- Winds a toy's pull cord, holds its spring and drives the first gear.
- Datum: the drum's axis, with x = 0 where the cord leaves.
- Post: fixed, 6 mm across at its shoulder at x -8.5, tapering 0.6° a side. The opposite wall is at x 12.3; the casing leaves a radius of 11.8 mm.
- Mating gear: 16 teeth, module 0.5, 14 mm away, from x -8.6 to -4.4. The ratio must be 2.5. A larger wheel beside it ends at x -8.6.
- Spring: strip 0.1 × 7 × 1,110 mm, anchored in the post; its outer end hooks round a wall. It needs 14.5 turns of winding, and a loose 0.8 mm washer covers it.
- Cord: 1.5 mm, 400 mm of travel in eight turns, knotted at its end (knot 3.6 mm).
- Loads: 90 N on the cord; 13.7 N mm from the spring.
- 100,000 a year.

Three jobs share one axis, so one moulding does them all and no joint has to carry torque. Acetal runs dry on the plastic post.

The ratio asks for 40 teeth, a 20 mm pitch circle. Next to the gear, a groove 6 mm wide on a 13.2 mm core takes the cord in two layers of four turns, at a mean diameter of about 16 mm: 402 mm in all. This groove is the one feature that needs side slides.

The far end is a 20 mm pocket. The strip makes about 20 turns lying against its wall and 36 wound solid on the post, so some 16 are available. A slot in the 1.1 mm wall takes the spring's hook.

The knot lies sunk inside the gear, behind the flange. The cord leaves through a 1.6 mm slot over a lip of 1 mm radius, so a hard pull doesn't bend it over a sharp edge.

The model, in CadQuery:

```python
"""Drum. Gear, cord groove and spring pocket in one moulding; the cord's knot lies sunk inside the gear. The brief's x is z here, from the same origin."""

import math
import cadquery as cq

DRAFT = 0.6
PLAY = 0.1  # a side, between mouldings
LEAD_IN = 0.3
MODULE = 0.5
BACKLASH = 0.12
GEAR_FIT = 0.1
DRUM_TEETH = 40
CASE_HALF = 13.6
CASE_WALL = 1.3
END_PLAY = 0.2
CASE_INSIDE = CASE_HALF - CASE_WALL
DRUM_FACE = 4.2
POST_D = 6
DRUM_D = 22.2
CORE_D = 13.2
GROOVE = 6
FLANGE_T = 1.1
SPRING_POCKET_D = 20
DRUM_END = CASE_INSIDE - END_PLAY
DRUM_START = -GROOVE / 2 - FLANGE_T - DRUM_FACE
COVER_T, GROOVE_FLARE, ANCHOR_X, ANCHOR_SLOT, ANCHOR_R = 0.8, 0.2, 6.3, 1.6, 1
SPRING_SLOT = 1
OUTER_HOOK_R = 0.75
KNOT = (3.6, 1.6)


def slope(degrees):
    return math.tan(math.radians(degrees))


def pin(d, start, end, taper):
    """A round pin up the z axis, d across at start; a positive taper widens it toward its end."""
    length = end - start
    return cq.Solid.makeCone(d / 2, d / 2 + length * slope(taper), length, cq.Vector(0, 0, start))


def mouth(d, z):
    """The lead-in of a hole of diameter d that opens at z and runs up from there."""
    return pin(d + 2 * LEAD_IN, z, z + LEAD_IN + PLAY, -45)


def flared_block(x, y, length, width, start, end):
    """A block centred on x, y, length by width at start; its sides draft outward toward its end."""
    growth = 2 * (end - start) * slope(DRAFT)
    return (
        cq.Workplane("XY", origin=(x, y, start))
        .rect(length, width)
        .workplane(offset=end - start)
        .rect(length + growth, width + growth)
        .loft()
    )


def post_d(z):
    """The diameter of the drum's tapered post at z."""
    return POST_D - 2 * (z - DRUM_START + END_PLAY) * slope(DRAFT)


def gear_outline(teeth, z):
    """A 20 degree involute spur gear with one tooth on +x, drawn at z."""
    pressure = math.radians(20)
    pitch = MODULE * teeth / 2
    base, root, tip = pitch * math.cos(pressure), pitch - 1.25 * MODULE, pitch + MODULE
    half = (MODULE * math.pi / 2 - BACKLASH / 2) / (2 * pitch)

    def flank(r, tooth, way):
        roll = math.acos(min(base / r, 1))
        angle = 2 * math.pi * tooth / teeth + way * (half + math.tan(pressure) - pressure - math.tan(roll) + roll)
        return r * math.cos(angle), r * math.sin(angle)

    middle = (2 * base + tip) / 3
    outline = cq.Workplane("XY", origin=(0, 0, z)).moveTo(*flank(root, 0, -1))
    for k in range(teeth):
        outline = (
            outline.lineTo(*flank(base, k, -1))
            .threePointArc(flank(middle, k, -1), flank(tip, k, -1))
            .lineTo(*flank(tip, k, 1))
            .threePointArc(flank(middle, k, 1), flank(base, k, 1))
            .lineTo(*flank(root, k, 1))
        )
        if k < teeth - 1:
            outline = outline.lineTo(*flank(root, k + 1, -1))
    return outline.close()


def cord_way():
    """The cord's way from its knot through the flange and along the core; it bends over a round lip."""
    flange = DRUM_START + DRUM_FACE
    lip = (
        cq.Workplane("XZ")
        .center(ANCHOR_X + ANCHOR_SLOT / 2 + ANCHOR_R, flange)
        .circle(ANCHOR_R)
        .extrude(ANCHOR_SLOT, both=True)
    )
    return flared_block(
        ANCHOR_X + ANCHOR_R / 2, 0, ANCHOR_SLOT + ANCHOR_R, ANCHOR_SLOT, flange, flange + GROOVE + 2 * FLANGE_T
    ).cut(lip)


r, core, groove = DRUM_D / 2, CORE_D / 2, GROOVE / 2
flange, floor, pocket = DRUM_START + DRUM_FACE, groove + FLANGE_T, SPRING_POCKET_D / 2
hub, rim, fall, bore = POST_D / 2 + 1.1, MODULE * DRUM_TEETH / 2 - 1.7, 0.08, post_d(DRUM_START) + GEAR_FIT

gear = gear_outline(DRUM_TEETH, DRUM_START).extrude(DRUM_FACE).cut(pin(2 * rim, DRUM_START, flange, -DRAFT))
body = (
    cq.Workplane("XZ")
    .polyline([
        (0, DRUM_START), (hub, DRUM_START), (hub + 1.5 * fall, groove), (core - 1.1, groove), (core - 1, flange), (r, flange),
        (r, -groove - GROOVE_FLARE), (core, -groove), (core, groove), (r + fall, groove + GROOVE_FLARE), (r, DRUM_END), (pocket + 0.2, DRUM_END),
        (pocket + 0.2, DRUM_END - COVER_T), (pocket, DRUM_END - COVER_T), (pocket - fall, floor), (0, floor),
    ])
    .close()
    .revolve(360, (0, 0, 0), (0, 1, 0))
)

# The knot's seat
seat_length = ANCHOR_X - POST_D / 2 - 0.3
seat = flared_block(POST_D / 2 + seat_length / 2, 0, seat_length, KNOT[0], flange, groove)

spring_slot = flared_block(-r, (OUTER_HOOK_R + SPRING_SLOT) / 2 - PLAY, 3, SPRING_SLOT, floor, DRUM_END)

result = (
    gear.union(body)
    .union(seat)
    .cut(pin(bore, DRUM_START, floor, -DRAFT))
    .cut(mouth(bore, DRUM_START))
    .cut(cord_way())
    .cut(spring_slot)
)
```
